Design the rear fuselage of a metre-span display aircraft. Stations run aft from the nose datum, z up from the waterline. The outer skin is given: about 86 wide and 100 high at station 305, tapering to a point at 568.

At 305 it meets the cabin, whose lip reaches 7 mm further aft, 1.8 mm under the skin. On top stands the fin: its tongue, 40 × 4.5 mm with round ends, is centred at station 482.5 and reaches down to z 20. A 4 mm carbon rod, 90 long, crosses at station 507, z 19, and carries a tailplane half on each flank.

The tail parts weigh about 0.1 kg, and a hand may press on them with 3 N. The aircraft barely balances ahead of its main wheels, so mass here hurts. The shop's resin printer stops at 200 mm. Ten a year, white, indoors.

At 263 mm the cone is too long for the resin printer, and a cut would add a seam to fill. I have it sintered in PA12, upright. It stays packed in powder until the build has cooled; then the powder is shaken and blown out through the open end.

Mass decides the inside. The wall is 1.6 mm and the cone is hollow as far as station 558, with no frames. The wall's inner face slides over the cabin's lip with 0.2 mm of play a side, and the glued lip alone carries the cone.

Only two things stand inside. A boss with 1.6 mm walls holds the fin's tongue in a slot of 40.4 × 4.9 mm, whose floor lies 1 mm below the tongue to leave room for glue. Next to it a tube of 8 mm crosses from flank to flank for the rod. Its 4.2 mm bore is drilled right through in a jig, since it sets both tailplane halves level.

The part in FreeCAD (millimetres):

```python
"""Tail cone. A shell that the cabin's lip alone carries, with a boss for the fin's tongue and a tube for the tail spar."""

import math
import FreeCAD as App
import Part
from FreeCAD import Vector

PLAY = 0.2  # a side, between printed faces at lips, rebates, slots and saddles
PIN_PLAY = 0.2  # on the diameter of pins and plugs in machined holes
SPARE = 1  # room for glue at the end of a blind hole, so that the joint's faces close first
FAR = 700
FUSELAGE = (
    (4.5, 0.6, -48.6, -47.4, -48, 2, 2),
    (4.8, 2.6, -50.3, -45.4, -47.9, 2, 2),
    (6, 6, -53, -42, -47.5, 2, 2),
    (10, 11.5, -56.5, -36.5, -46.5, 2, 2.1),
    (25, 23, -61.5, -21, -43, 2.1, 2.3),
    (54, 35, -65.5, 0, -37, 2.2, 2.5),
    (102, 47, -69, 25, -29, 2.4, 2.7),
    (151, 53, -72, 41, -22, 2.6, 2.8),
    (200, 55, -72, 47.5, -15, 2.8, 2.8),
    (250, 52, -68.5, 48, -8, 2.8, 2.7),
    (300, 44, -57.5, 44, 0, 2.7, 2.5),
    (350, 33, -40, 40, 7, 2.5, 2.3),
    (400, 23, -19, 37, 14, 2.3, 2.1),
    (450, 16, -2, 35, 18, 2.2, 2),
    (500, 12, 7, 34, 21, 2.1, 2),
    (548, 8, 13, 32, 22, 2, 2),
    (563, 5, 17, 28, 22.5, 2, 2),
    (567, 2.4, 20, 25, 22.5, 2, 2),
    (567.8, 0.6, 21.9, 23.1, 22.5, 2, 2),
)
CABIN_WALL = 2
SHELL_WALL = 1.6
JOINT_Y = 305
TAIL_ROOM_Y = 558  # the cone is hollow this far, which keeps the centre of mass ahead of the main wheels
TONGUE_Y, TONGUE_L, TONGUE_T, TONGUE_Z, TONGUE_TOP = 482.5, 40, 4.5, 20, 37
TAIL_Z = 19
TAIL_SPAR_D, TAIL_SPAR_L, TAIL_SPAR_Y = 4, 90, 507


def spaced(rows, count, crowd=0):
    """Rows at even steps (closer toward the ends, by `crowd`), on curves that pass through the given ones and never overshoot them."""
    steps = [math.dist(a[:4], b[:4]) for a, b in zip(rows, rows[1:])]
    rates = [[(v - u) / h for u, v in zip(a, b)] for a, b, h in zip(rows, rows[1:], steps)]
    slopes = [rates[0], *([2 * p * q / (p + q) if p * q > 0 else 0 for p, q in zip(a, b)] for a, b in zip(rates, rates[1:])), rates[-1]]
    out = []
    for i in range(count):
        u = i / (count - 1)
        s, k = sum(steps) * (u - crowd * math.sin(math.tau * u) / math.tau), 0
        while k < len(steps) - 1 and s > steps[k]:
            s, k = s - steps[k], k + 1
        t, h = s / steps[k], steps[k]
        ends = zip(rows[k], rows[k + 1], slopes[k], slopes[k + 1])
        out.append([a + t * t * (3 - 2 * t) * (b - a) + t * (1 - t) * h * ((1 - t) * p - t * q) for a, b, p, q in ends])
    return out


def inset(rows, wall):
    """The rows of the surface that lies a wall's thickness under a hull."""
    out = []
    for k, row in enumerate(rows):
        a, b = rows[max(k - 1, 0)], rows[min(k + 1, len(rows) - 1)]
        flare = [way * (b[i] - a[i]) / (b[0] - a[0]) for i, way in ((1, 1), (2, -1), (3, 1))]
        along = wall * math.sin(math.atan(sum(flare) / 3))
        half, bottom, top = (f * along - wall * math.hypot(1, f) for f in flare)
        out.append([row[0] + along, row[1] + half, row[2] - bottom, row[3] + top, *row[4:]])
    return [row for row in out if min(row[1], row[4] - row[2], row[3] - row[4]) > 0.4]


def spline(points, start, end):
    """A cubic spline through points at whole parameters, with the given derivatives at its ends."""
    last = len(points) - 1
    slopes, weights = [start], [0.0]
    for i in range(1, last):
        weight = 1 / (4 - weights[-1])
        slopes.append(((points[i + 1] - points[i - 1]) * 3 - slopes[-1]) * weight)
        weights.append(weight)
    slopes.append(end)
    for i in range(last - 1, 0, -1):
        slopes[i] = slopes[i] - slopes[i + 1] * weights[i]
    poles = [points[0], points[0] + start * (1 / 3)]
    for i in range(1, last):
        poles.append(points[i] * 2 - points[i + 1] + (slopes[i] * 2 + slopes[i + 1]) * (1 / 3))
    poles += [points[last] - end * (1 / 3), points[last]]
    curve = Part.BSplineCurve()
    curve.buildFromPolesMultsKnots(poles, [4] + [1] * (last - 1) + [4], [float(k) for k in range(last + 1)], False, 3)
    return curve.toShape()


def hull_section(y, half, bottom, top, mid, above, below):
    """Two half superellipses that meet at the widest level."""
    edges, step = [], math.pi / 12
    for high, n in ((top - mid, above), (bottom - mid, below)):
        rays = [(math.cos(k * step), math.sin(k * step)) for k in range(13)]
        rays = [(c / (reach := (abs(c) ** n + abs(s) ** n) ** (1 / n)), s / reach) for c, s in rays]
        points = [Vector(half * c, y, mid + high * s) for c, s in rays]
        edges.append(spline(points, Vector(0, 0, high * step), Vector(0, 0, -high * step)))
    return Part.Wire(edges)


def hull(rows, wall, count):
    sections = [hull_section(*row) for row in inset(spaced(rows, count, 0.7), wall)]
    return Part.makeLoft(sections, True, False, False, 8)


def fuselage(wall=0):
    return hull(FUSELAGE, wall, 64)


def slab(y0, y1):
    return Part.makeBox(2 * FAR, y1 - y0, 2 * FAR, Vector(-FAR, y0, -FAR))


def tongue_slot(length, width, z):
    """A round-ended slot along y, from z upward."""
    r = width / 2
    y0, y1 = TONGUE_Y - length / 2 + r, TONGUE_Y + length / 2 - r
    a, b, c, d = Vector(r, y0, z), Vector(r, y1, z), Vector(-r, y1, z), Vector(-r, y0, z)
    outline = Part.Wire([
        Part.LineSegment(a, b).toShape(),
        Part.Arc(b, Vector(0, y1 + r, z), c).toShape(),
        Part.LineSegment(c, d).toShape(),
        Part.Arc(d, Vector(0, y0 - r, z), a).toShape(),
    ])
    return Part.Face(outline).extrude(Vector(0, 0, TONGUE_TOP))


def tail_spar(radius):
    return Part.makeCylinder(radius, TAIL_SPAR_L, Vector(-TAIL_SPAR_L / 2, TAIL_SPAR_Y, TAIL_Z), Vector(1, 0, 0))


room = fuselage(SHELL_WALL)
room = room.cut(slab(TAIL_ROOM_Y, FAR))
room = room.cut(tongue_slot(TONGUE_L + 2 * (PLAY + SHELL_WALL), TONGUE_T + 2 * (PLAY + SHELL_WALL), TONGUE_Z - SPARE - SHELL_WALL))
room = room.cut(tail_spar(TAIL_SPAR_D / 2 + CABIN_WALL))

cone = fuselage()
cone = cone.cut(slab(0, JOINT_Y))
cone = cone.cut(room)
cone = cone.cut(tongue_slot(TONGUE_L + 2 * PLAY, TONGUE_T + 2 * PLAY, TONGUE_Z - SPARE))
cone = cone.cut(tail_spar((TAIL_SPAR_D + PIN_PLAY) / 2))

result = cone
Part.show(result)
```
